Each side of a pool robot has a toothed pulley at the top of its track. One is driven; the other idles. One design should serve both: 40,000 a year.

Distances are from the robot's middle plane, along the pulley's axis.
- Track: 167 to 189. Inner teeth at 8.6 mm pitch, 2.9 mm wide at the tip, reaching 4.2 mm inside the pitch line. The pulley needs 27 teeth, to match the rollers.
- Tub wall: 162.8 to 165.5, with a hole 18.4 mm across.
- Side plate: face at 190.4, with a stub reaching in to 179, 11.6 mm across at its root and 11.4 near its tip.
- Driven side only: a steel hexagon, 10.08 mm across flats, from 160 to 177. Its shaft may lie a few tenths off the pulley's axis.

The track pulls with 140 N across the axis. Torque is 2.5 N m, peak 4.7, at 52 rpm both ways, in pool water without grease.

The two supports are there already, so the pulley runs in them directly and the 140 N stays off the drive shaft. Acetal slides wet without grease and hardly swells, and injection moulding forms the teeth.

The hub's inner end, about 17.7 mm across, turns in the wall's hole. Its outer end is bored about 12 mm and turns on the stub with 0.5 mm of play. Between them a hexagonal hole takes the steel drive. It is 10.1 mm across flats at its bottom and flares to almost 10.5 at its mouth, so the hexagon can rock when the axes are out of line. The idler leaves it empty.

The 27 tooth gaps are 0.3 mm deeper than the track's teeth. A 3 mm web with six ribs joins rim and hub, which keeps the walls thin for moulding. Six short ribs by the hub end 0.3 mm from the tub's wall and take the side thrust there.

The model, in CadQuery:

```python
"""Pulley."""

import math
import cadquery as cq

DRAFT = 0.7
TEETH = 27
TOOTH_PITCH = 8.6
PITCH_R = TEETH * TOOTH_PITCH / (2 * math.pi)
TRACK_IN, TRACK_OUT = 167, 189
BAND_IN = -1.2
TOOTH_TIP = -4.2
RIM_BORE = 61
HUB_D = 18
BUSH_D = 12
HEX = 10
PIN_SHOULDER = 160
PIN_END = 177
BODY_Y = 165.5


def slope(height, draft=DRAFT):
    return abs(height) * math.tan(math.radians(draft))


def outline(corners, inset=0):
    """Anticlockwise corners (x, y), moved inward."""
    n, points = len(corners), [cq.Vector(x, y, 0) for x, y in corners]
    ways = [(points[(i + 1) % n] - points[i]).normalized() for i in range(n)]
    return [p + (ways[i] - ways[i - 1]) * (inset / ways[i - 1].cross(ways[i]).z) for i, p in enumerate(points)]


def block(w, h, x, root, tip, draft=DRAFT):
    """Has the rectangle at its tip and grows toward its root."""
    grow = 2 * slope(tip - root, draft)
    return (
        cq.Workplane("XY", origin=(x, 0, root))
        .rect(w + grow, h + grow)
        .workplane(offset=tip - root)
        .rect(w, h)
        .loft(ruled=True)
    )


def peg(root, tip, d, draft=DRAFT):
    """A boss or a cored hole, d across at its tip."""
    return cq.Solid.makeCone(
        d / 2 + slope(tip - root, draft), d / 2, abs(tip - root), cq.Vector(0, 0, root), cq.Vector(0, 0, tip - root)
    )


def toothed_rim(z0, z1):
    tip, root, corners = PITCH_R + BAND_IN - 0.05, PITCH_R + TOOTH_TIP - 0.3, []
    for k in range(TEETH):
        for r, across in ((tip, -2.7), (root, -1.8), (root, 1.8), (tip, 2.7)):
            angle = math.pi / 2 + 2 * math.pi * k / TEETH + math.asin(across / r)
            corners.append((r * math.cos(angle), r * math.sin(angle)))
    return (
        cq.Workplane("XY", origin=(0, 0, z0))
        .polyline(outline(corners))
        .close()
        .workplane(offset=z1 - z0)
        .polyline(outline(corners, slope(z1 - z0, 0.6)))
        .close()
        .loft(ruled=True)
    )


web = 176
pulley = (
    toothed_rim(TRACK_IN - 0.3, TRACK_OUT + 0.3)
    .cut(peg(TRACK_OUT + 1, web + 3, RIM_BORE - 0.6))
    .cut(peg(TRACK_IN - 1, web, RIM_BORE - 0.6))
    .union(peg(web + 1, PIN_SHOULDER + 0.5, HUB_D - 0.4, 0.6))
    .union(peg(web + 1, TRACK_OUT + 1, HUB_D - 0.4))
)

rib = block(RIM_BORE / 2 - 7, 2, RIM_BORE / 4 + 4.2, web + 1, TRACK_IN)
spacer = block(5, 2, HUB_D / 2 + 1.5, TRACK_IN, BODY_Y + 0.3)
for part in (rib, spacer):
    for k in range(6):
        pulley = pulley.union(part.rotate((0, 0, 0), (0, 0, 1), 60 * k))

# it runs in the body's wall and on the plate's stub, which take the track's pull; the drive pin can rock in its flared hexagon
pulley = pulley.cut(peg(TRACK_OUT + 2, PIN_END + 1, BUSH_D - 0.1, 0.6))
flats = HEX + 0.1
hexagon = (
    cq.Workplane("XY", origin=(0, 0, PIN_END + 1))
    .polygon(6, flats / math.cos(math.pi / 6))
    .workplane(offset=-20)
    .polygon(6, (flats + 2 * slope(20, 0.6)) / math.cos(math.pi / 6))
    .loft(ruled=True)
)

result = pulley.cut(hexagon)
```
